- Turntable plate between a slewing ring above and a rocking wheel pair below; 40 a year.
- Datum: the swivel axis. Turning range 120° each way from mid position.
- Ring above: 24 M20 on Ø570 into its outer race, which has a Ø502 bore to centre on. The inner race starts 10 mm higher.
- The inner race's screws, on Ø444, must be reachable from below.
- Two hinge lugs, 150 x 60 mm, are welded underneath, their inner faces 175 mm from the axis. Each presses up with as much as 230 kN.
- Two fixed Ø90 posts on a 380 mm radius, 132.9° either way from mid position, must end the travel. Force there: 102 kN.
- Four Ø10 leads pass 55 mm to each side of the axis; their clamps take M5 screws at ±42 mm.
- Wet and dirty.

Besides carrying the load, this plate has to stop the swivel, so disc and stop arm are flame cut in one from S355. The disc is Ø620, enough to hold the Ø570 screw circle.

The posts fix the arm's width. At the end of travel they are 12.9° away, 85 mm at that radius; less the post's 45 mm that leaves 40, so the arm is 80 wide. It reaches out to 400 mm, past the posts' centres. At its root, 60 mm inside the contact, 102 kN gives 159 MPa in the 36 mm thickness.

A spigot of Ø501.8, 4 mm high, centres the plate in the ring. Seat, spigot and holes are machined after the lugs are welded on, because that heat warps the plate. Two 25 mm holes let a long key reach the inner screws, one after another as the plate turns.

The model, in build123d:

```python
"""Hinge seat."""

import math
from functools import cache
from build123d import *

SEAT_T = 40
SPIGOT_H = 4
SEAT_D = 620
SLEW_SPLIT = 502
KEY_HOLE_D = 25
OUTER_SPIGOT_D = SLEW_SPLIT - 0.2
TAB_R = 400
TAB_W = 80
COIL_IN = 55
CORE_SLOT = (66, 26)
CLAMP_SCREWS = [(-42, 0), (42, 0)]
TOOLING_D = 9  # holes by which plates are clamped for milling and hung for painting
CUT = Mode.SUBTRACT
CENTRE = [(0, 0)]


def circle(d, n, start=0):
    """n places on a bolt circle."""
    return [(d / 2 * math.cos(math.radians(start + 360 * k / n)), d / 2 * math.sin(math.radians(start + 360 * k / n))) for k in range(n)]


def around(centres, pattern):
    """A pattern of places, repeated at each centre."""
    return [(x + u, y + v) for x, y in centres for u, v in pattern]


RING_CIRCLE, KEY_HOLE_ANGLE = 444, 25
SEAT_SCREWS = circle(570, 24, 7.5)
SEAT_SLOTS = circle(2 * COIL_IN, 2, -90)


def rod(d, z0, z1, at=CENTRE, mode=Mode.ADD):
    with Locations(*[(x, y, (z0 + z1) / 2) for x, y in at]):
        Cylinder(d / 2, abs(z1 - z0), mode=mode)


def hole(d, z0, z1, at=CENTRE):
    rod(d, z0, z1, at, CUT)


def slot(length, w, z0, z1, at=CENTRE):
    """With round ends, along X."""
    with BuildSketch(Plane.XY.offset(min(z0, z1))) as face:
        with Locations(*at):
            SlotOverall(length, w)
    extrude(face.sketch, abs(z1 - z0), mode=CUT)


@cache
def make_hinge_seat():
    """Its spigot centres it in the slewing ring; its tab meets the stop posts; the motor cables lie coiled on it."""
    with BuildPart() as seat:
        with BuildSketch():
            Circle(SEAT_D / 2)
            RectangleRounded(TAB_W, TAB_R, 8, align=(Align.CENTER, Align.MIN))
        extrude(amount=SEAT_T - SPIGOT_H)
        rod(OUTER_SPIGOT_D, 0, SEAT_T)
        slot(*CORE_SLOT, 0, SEAT_T, SEAT_SLOTS)
        hole(22, 0, SEAT_T, SEAT_SCREWS)
        hole(KEY_HOLE_D, 0, SEAT_T, circle(RING_CIRCLE, 2, KEY_HOLE_ANGLE))  # a long key reaches the inner ring's screws from the ground, beside the lugs, which stand on the X axis
        hole(TOOLING_D, 0, SEAT_T, circle(380, 4, 45))  # they also drain it
        hole(5, 0, 14, around(SEAT_SLOTS, CLAMP_SCREWS))  # M5
    return seat.part


result = make_hinge_seat()
```
